This ring passes the force of a nut, 11.7 kN, down to a bushing's cap and at the same time squeezes a rubber seal against the 30 mm copper rod in its middle. From the cap's flat top, about 78 mm across, the rod's M30 x 2 thread begins at 29 mm and a busbar terminal sits from 57 mm upward, with the 15 mm thick nut, 46 mm across flats, to go below it. The seal has a 28 mm bore and an 11 mm square section with its upper outer corner rounded 3 mm and the other three 5 mm; a customer's arcing horn with an M12 thread must screw in from the side. It works outdoors at 36 kV, and 3,000 a year are needed.

The nut needs thread below it and room above, so the ring may be 29 to 42 mm high. At 37 mm it leaves about 5 mm under the terminal.

A 45° cone, 61 mm wide at the cap and 15.5 mm deep, drives the seal against rod and cap at once and squeezes it 23%. A land from 61 to 70 mm diameter then stops on the cap. Metal contact limits the squeeze, joins cap and rod electrically, and carries the load at 12.6 MPa. Outside the land the skirt is cut back 2.5 mm.

The horn's boss is 24 mm across and ends 50 mm from the axis. Its M12 thread is 14 mm deep, 22 mm up, so the drilling passes above the cone. The brass is forged lying on its side, with the die parting through the boss. Faces, cone and bore are turned.

The model, in build123d:

```python
"""Tightening ring."""

from math import radians, tan
from build123d import *

def slope(degrees):
    return tan(radians(degrees))


ROD_D = 30
GLAND_R, GLAND_H, GLAND_ROUND, SKIRT_R, SKIRT_H, SKIRT_TOP, SEAM = 29.5, 37, 3, 40, 6, 15, 2.5
GLAND_BORE, CONE, LAND_R = 30.5, 15.5, 35  # the land is the gasket's stop, and bonds the cap to the rod
HORN_BOSS_D = 24
HORN_H = 22
HORN_FACE = 50
HORN_D, HORN_PITCH, HORN_TAP, HORN_DRILL = 12, 1.75, 14, 20  # M12 seat for an arcing horn


def outline(plane, *corners):
    """A face through the corners; a third number rounds that corner."""
    with BuildSketch() as sketch:
        with BuildLine():
            Polyline([c[:2] for c in corners], close=True)
        make_face()
        for u, v, radius in (c for c in corners if len(c) == 3):
            fillet(sketch.vertices().sort_by_distance((u, v))[0], radius)
    return plane * sketch.face()


def drilled(d, depth):
    """A blind hole down from z = 0, with the point of a 140 degree drill."""
    return Solid.revolve(outline(Plane.XZ, (0, 0), (0, -depth - d / 2 * slope(20)), (d / 2, -depth), (d / 2, 0)), 360, Axis.Z)


def make_washer(outside, inside, thickness):
    with BuildPart() as washer:
        with BuildSketch():
            Circle(outside / 2)
            Circle(inside / 2, mode=Mode.SUBTRACT)
        extrude(amount=thickness)
    return washer.part


def gland_body(stock=0):
    """The tightening ring's outside, with stock on its top, its underside and the end of its boss."""
    with BuildPart() as body:
        revolve(outline(Plane.XZ, (0, -stock), (SKIRT_R, -stock), (SKIRT_R, SKIRT_H, 1.5), (GLAND_R, SKIRT_TOP, 2),
                        (GLAND_R, GLAND_H - 1, GLAND_ROUND), (GLAND_R - GLAND_ROUND * (1 + stock), GLAND_H + stock), (0, GLAND_H + stock)))
        with BuildSketch(Plane.YZ):
            with Locations((0, HORN_H)):
                Circle(HORN_BOSS_D / 2)
        extrude(amount=HORN_FACE + stock)
        fillet(body.edges(Select.NEW), 2)
    return body.part


with BuildPart() as ring:
    add(gland_body())
    add(make_washer(2 * SKIRT_R + 2, 2 * LAND_R, SEAM), mode=Mode.SUBTRACT)
    Hole(GLAND_BORE / 2)
    Cone(ROD_D / 2 + CONE, ROD_D / 2, CONE, align=(Align.CENTER, Align.CENTER, Align.MIN), mode=Mode.SUBTRACT)
    with Locations(Plane.YZ.offset(HORN_FACE) * Pos(0, HORN_H)):
        Hole(HORN_D / 2, HORN_TAP)
        add(drilled(HORN_D - HORN_PITCH, HORN_DRILL), mode=Mode.SUBTRACT)

result = ring.part
```
